Between the copper and the iron of a 220 V motor winding, each stator slot needs an insulating lining. The stack is 90 mm long. Measured from the motor's axis along the neighbouring tooth's centreline, a slot runs from the back of the tooth shoes at 53.5 mm to its bottom at 71 mm; the flanks lie 7 mm from that centreline, the bottom corners have 0.85 mm radii, and the shoe backs run 5.5 mm from the flank to the slot mouth. Wire is pulled tight against the lining by a needle winder, and varnish fixes everything afterwards. Twelve slots a motor make 120,000 linings a year.

The lining has one section all along, so it can come as creased polyester channel from a reel and be cut to length. There is no tool for each piece, and 120,000 a year are simply cuts.

The wall is 0.5 mm, thick enough to stand up to the tight wire while it is wound. The channel follows both flanks and the two-part bottom of the slot. At the mouth it turns in along the shoe backs with lips 5.3 mm long, which stop 0.2 mm short of the shoe's edge. The first turns then never touch iron, and the mouth stays open for the needle.

I cut it to 94 mm. It stands 2 mm out of the stack at each end, because the sharp edge of the last sheet is where a wire would first reach iron.

The model, in build123d:

```python
"""Slot liner."""

import math
from build123d import *

SHEET = 0.5
SHEETS = 180
TEETH = 12
TOOTH_W = 14
SHOE_Y = 53.5
YOKE_Y = 71
SLOT_R = 0.85
LINER_T, LINER_OUT, LINER_LIP = 0.5, 2, 5.3
STACK_L = SHEET * SHEETS
HALF_PITCH = 180 / TEETH


def polar(radius, degrees):
    return radius * math.cos(math.radians(degrees)), radius * math.sin(math.radians(degrees))


def turned(point, degrees):
    (c, s), (x, y) = polar(1, degrees), point[:2]
    return (c * x - s * y, s * x + c * y, *point[2:])


def outline(corners, plane=Plane.XY):
    """A face through the corners, rounded where they have a radius."""
    with BuildSketch(plane) as face:
        with BuildLine():
            Polyline(*[corner[:2] for corner in corners], close=True)
        make_face()
        for x, y, radius in [corner for corner in corners if len(corner) == 3]:
            fillet(face.vertices().sort_by_distance((x, y, 0))[0], radius)
    return face.sketch


def both_sides(half):
    """The corners of the right half, then their mirror images."""
    return half + [(-x, *rest) for x, *rest in reversed(half) if x]


def slot_corners(inset=0):
    """The corners of a slot's right half, from the root of the shoe to the yoke's middle; the slot lies along y."""
    x, r = -TOOTH_W / 2 - inset, SLOT_R - inset
    return [turned((x, SHOE_Y + inset, r), -HALF_PITCH), turned((x, YOKE_Y - inset, r), -HALF_PITCH), (0, (YOKE_Y - inset) / math.cos(math.radians(HALF_PITCH)), r)]


def liner_corners(inset):
    return both_sides([turned((-TOOTH_W / 2 - LINER_LIP, SHOE_Y + inset), -HALF_PITCH), *slot_corners(inset)])


with BuildPart() as liner:
    extrude(outline(liner_corners(0) + liner_corners(LINER_T)[::-1]), amount=STACK_L + 2 * LINER_OUT, dir=(0, 0, 1))

result = liner.part
```
